The elbow joint of a small robot turns about z, and the forearm leaves at a right angle along x. Please design the hollow bend between them. The origin is where both axes cross.

Toward +z sits the joint's spigot, Ø65.96, ending at z = 41.85. It has eight radial M3 threads at z = 46.7 and a 2.5 mm pin toward +x at z = 49.55. Toward +x sits the forearm's spigot, Ø55.96, ending at x = 44.5, with eight M2.5 threads at x = 48.95 and a pin toward +z at x = 50.7. Threads start 22.5° from the pin, in 45° steps. Each pin stands 2.5 mm out. Joint and forearm are Ø75 and Ø64 outside. Rubber bands with bores of Ø72 and Ø61 cover the seams from z = 43.35 and x = 46; they are stretched over seats of Ø73 and Ø62 and then stand 0.5 mm proud. Stay within z = 51.35 and x = 52.5.

Wires with plugs of 6.2 × 3 mm pass through. A crash brings 80 N m of bending. Splashed indoors; 3,000 a year.

Wires must pass round a right angle, so the inside is a curved room. A steel core cannot be drawn out of it, which rules out pressure die casting. A sand core can be shaken out, so the bend is cast by gravity in A356 round such a core.

The outside flows from Ø75 to Ø64, flush with both neighbours. The wall is 3.8 mm in the middle of the bend and thickens to 5.8 and 5.3 mm at the sockets, where the metal for the spigots' stops is needed. At mid-bend the section is about Ø70, so 80 N m gives 80,000 / 12,300 mm³ = 6.5 MPa in a straight tube. A tight bend also flattens under load. With h = wall × bend radius / tube radius² = 3.8 × 45 / 33² = 0.157, the usual factor for pipe bends is 1.8 / h^(2/3) = 6.2, which makes up to 40 MPa; the stiff sockets close by lower this. The forearm's socket bears less: its lip, Ø62 by Ø56 less eight screw holes, has about 6,600 mm³, which gives 12 MPa. A356 yields at about 80 MPa even as cast.

Both sockets are milled after casting, to Ø66 and Ø56, because only machining holds 0.04 mm of play and a true right angle. Each has a 1.3 mm shoulder as a stop, countersunk holes for its eight screws and a notch for the pin. The outside is powder coated.

The part in FreeCAD (millimetres):

```python
"""Curved elbow. The origin is where the elbow's axis (z) crosses the forearm's centre line (x)."""

import math
import FreeCAD as App
import Part
from FreeCAD import Vector

WRIST_OFFSET = 112.35
LEAD_IN = 0.4
CLEARANCE = {2: 2.4, 2.5: 2.9, 3: 3.4, 6: 6.6}
FLAT_HEAD = {2: (3.8, 1.2), 2.5: (4.7, 1.5), 3: (5.5, 1.65)}  # ISO 14581: a 90 degree cone under a plain rim
BAND_T = 1
SEAL_ROOM = 3
SOCKET_EDGE = 0.5  # the chamfer over which a band is drawn on
SOCKET_SINK, SOCKET_STEP = 1.5, 1.3  # the shoulder that a spigot stops on
SEAM_SINK = 0.15
NOTCH_W, NOTCH_DEPTH = 2.56, 3.5


def sin(angle):
    return math.sin(math.radians(angle))


def cos(angle):
    return math.cos(math.radians(angle))


def polar(radius, angle, z=0):
    return Vector(radius * cos(angle), radius * sin(angle), z)


class Size:
    """One size of joint module. Its own origin, from which its sizes run, is where its side port's centre line crosses its axis."""

    def __init__(self, r, end, port, band, lip_wall, seam_m, seam_n):
        self.r = r  # barrel and port
        self.end = end  # origin to the output end
        self.port = port  # origin to the root of the port's lip
        self.band = band
        self.lip_wall = lip_wall
        self.seam_m = seam_m
        self.seam_n = seam_n
        self.lip = self.band - SEAL_ROOM
        self.lip_r = self.r - BAND_T
        self.bore = self.lip_r - self.lip_wall
        self.seam_at = FLAT_HEAD[self.seam_m][0] / 2 + 0.6


LARGE = Size(r=43.5, end=54.85, port=54, band=11, lip_wall=3.5, seam_m=3, seam_n=10)
MEDIUM = Size(r=37.5, end=38.5, port=43, band=11, lip_wall=3.5, seam_m=3, seam_n=8)
SMALL = Size(r=32, end=38.85, port=37, band=9.5, lip_wall=3, seam_m=2.5, seam_n=8)
UPPER_OFFSET = LARGE.port + LARGE.band + LARGE.end
WRIST_STEP = SMALL.port + SMALL.band + SMALL.end
ELBOW_OFFSET = UPPER_OFFSET + WRIST_STEP - WRIST_OFFSET
ELBOW_RISE, ELBOW_RUN, ELBOW_WALL = ELBOW_OFFSET - MEDIUM.end - MEDIUM.band, 46, 3.8


def turned(corners):
    """The solid that a half section of (radius, z) sweeps about z."""
    points = [Vector(radius, 0, z) for radius, z in corners]
    face = Part.Face(Part.makePolygon(points + points[:1]))
    return face.revolve(Vector(0, 0, 0), Vector(0, 0, 1), 360)


def countersunk(m, depth, across, rim):
    """A clearance hole toward -z with a 90 degree countersink; the cone starts `rim` deep."""
    hole, head = CLEARANCE[m] / 2, across / 2
    return turned([(0, 0.05), (head, 0.05), (head, -rim), (hole, hole - head - rim), (hole, -depth), (0, -depth)])


def head_rim(m):
    """The height of an ISO 14581 head's plain rim."""
    across, high = FLAT_HEAD[m]
    return high - (across - m) / 2


def frame(origin, z, x):
    return App.Placement(origin, App.Rotation(x, z.cross(x), z, "ZXY"))


def radial(radius, angle, z):
    """A place on a cylinder, with its z pointing outward."""
    return frame(polar(radius, angle, z), polar(1, angle), Vector(0, 0, 1))


def circle_of(count, start=0.0):
    return [(k + start) * 360 / count for k in range(count)]


def seam_places(s, radius):
    """A seam's screws. A seam's frame has z = 0 at the root of the lip, z toward the spigot's piece and x toward the pin."""
    return [radial(radius, angle, s.seam_at) for angle in circle_of(s.seam_n, 0.5)]


def seam_countersink(s):
    """Sunk by the head's rim, so that the whole head lies under the lip's face and the band seals on this."""
    return FLAT_HEAD[s.seam_m][0] + 2 * SEAM_SINK


def socket_cuts(s):
    """What makes a lip a socket: bore with lead-in, the pin's notch and the screws' holes"""
    bore = turned([(0, -SOCKET_SINK), (s.bore, -SOCKET_SINK), (s.bore, s.lip - LEAD_IN), (s.bore + LEAD_IN + 0.2, s.lip + 0.2), (0, s.lip + 0.2)])
    notch = Part.makeBox(6, NOTCH_W, 5, Vector(s.bore - 1.5, -NOTCH_W / 2, s.lip - NOTCH_DEPTH))
    screw = countersunk(s.seam_m, s.lip_wall + 0.5, seam_countersink(s), head_rim(s.seam_m))
    screws = [screw.transformed(place.toMatrix()) for place in seam_places(s, s.lip_r)]
    return bore.multiFuse([notch] + screws)


def socket_lip(s):
    """The ring that a socket is cut in, with its root at z = 0."""
    return turned([
        (s.bore - 0.5, 0), (s.lip_r, 0), (s.lip_r, s.lip - SOCKET_EDGE),
        (s.lip_r - SOCKET_EDGE, s.lip), (s.bore - 0.5, s.lip)])


ELBOW_SEAMS = (
    (MEDIUM, frame(Vector(0, 0, ELBOW_RISE), Vector(0, 0, 1), Vector(1, 0, 0))),
    (SMALL, frame(Vector(ELBOW_RUN, 0, 0), Vector(1, 0, 0), Vector(0, 0, 1))))


def elbow_station(angle):
    """Placement and radius of the curved elbow's section, `angle` round the bend from its larger end."""
    inner, outer = (Vector(ELBOW_RUN - (ELBOW_RUN - way * MEDIUM.r) * cos(angle), 0, ELBOW_RISE - (ELBOW_RISE - way * SMALL.r) * sin(angle)) for way in (1, -1))
    across = inner - outer
    return frame((inner + outer) * 0.5, across.cross(Vector(0, 1, 0)), Vector(0, 1, 0)), across.Length / 2


def elbow_body(hollow):
    """The curved elbow's outside, or the room in it, whose wall thickens toward both sockets."""
    sections = []
    for angle in range(0, 91, 9):
        place, radius = elbow_station(angle)
        s = MEDIUM if angle < 45 else SMALL
        wall = ELBOW_WALL + (s.r - s.bore + SOCKET_STEP - ELBOW_WALL) * cos(2 * angle) ** 2
        circle = Part.makeCircle(radius - wall * hollow)
        sections.append(Part.Wire([circle.transformed(place.toMatrix())]))
    return Part.makeLoft(sections, True, False, False, 8)


elbow = elbow_body(False).cut(elbow_body(True))
for s, seam in ELBOW_SEAMS:
    elbow = elbow.fuse(socket_lip(s).transformed(seam.toMatrix())).removeSplitter()
    elbow = elbow.cut(socket_cuts(s).transformed(seam.toMatrix()))

result = elbow.removeSplitter()
Part.show(result)
```
